A connection box on a motor has a long lid held by only two M3 screws, one at the middle of each long side. Keep coolant out to IP65 at about 100 °C.

In the lid's plane, x along its length: the rim runs from x = -53.5 to 39.5, and is 50.4 mm wide at the first end and 48.7 at the other. The screws are at x = 0, y = ±21.5. Round each, a metal pad 7 x 3.9 mm, centred at y = ±22.55, holds lid and box 0.8 mm apart. The lid's hollow is 81 mm long, from x = -46 to 35, and 32.4 wide. The box's own rim is 7.2 and 4.5 mm wide at the ends, but only 3.3 to 4.6 along the sides. At each screw a rib widens it inward, to y = ±17.5 within 4 mm of the screw's middle and to ±18.8 just beyond. The lid comes off for wiring. We build 3,000 boxes a year.

With two screws, the lid's ends are up to 54 mm from any clamping force. Solid rubber would push the ends up and leak, so this is closed-cell silicone foam, which seals at low pressure and stands 100 °C. It starts at 1.2 mm and is pressed to 0.8, a third, as set by the metal pads.

The outline is that of the rim. The window, 81 x 33 mm, follows the lid's hollow. This leaves 7.5 and 4.5 mm of foam at the ends and about 8 along the sides, where the box's rim presses only the outer 3.3 to 4.6.

At each screw a notch, 7.4 mm wide, is cut in from the outer edge. It clears pad and screw, and the foam passes inside them as an unbroken strip 3.3 mm wide. The screw holes therefore lie outside the seal. The box's rib presses 2.3 of this strip, and only 1.4 at the notch's inner corners. These are the seal's narrowest places, so aim the jet of the IP65 test at them. The piece is cut on a steel-rule die in one stroke.

CAD program (OpenSCAD, mm):

```openscad
// Lid gasket.

$fn = 96;

BOX_W = 48.6;
SPLIT_AT = [-6, 30];
SPLIT_ANGLE = 40;
SPLIT_ENDS = [-53.5, 39.5];
LID_SCREW_Y = 21.5;
LID_PAD = [7, 3.9];
FOAM_T = 1.2;
CLEARANCE_M3 = 3.4;
eps = 0.01;

// Half the box's width at a height; its walls lean out by their draft.
function box_half(z) = BOX_W / 2 + z * tan(0.8);

// Height of a point s along the sloping split.
function split_z(s) = SPLIT_AT[1] - s * sin(SPLIT_ANGLE);

module rounded_rectangle(size, r) {
    offset(r = r)
        square([size[0] - 2 * r, size[1] - 2 * r], center = true);
}

// The box's rim, in the plane of the lid.
module split_outline() {
    half = [for (s = SPLIT_ENDS) box_half(split_z(s))];
    offset(r = 1) offset(delta = -1)
        polygon([
            [SPLIT_ENDS[0], -half[0]],
            [SPLIT_ENDS[1], -half[1]],
            [SPLIT_ENDS[1], half[1]],
            [SPLIT_ENDS[0], half[0]]
        ]);
}

module gasket() {
    linear_extrude(height = FOAM_T)
        difference() {
            split_outline();
            translate([-5.5, 0])
                rounded_rectangle([81, 33], 2);
            for (side = [1, -1])
                translate([0, side * (LID_SCREW_Y + 3)])
                    rounded_rectangle([LID_PAD[0] + 0.4, 6 + CLEARANCE_M3], 1);
        }
}

gasket();
```
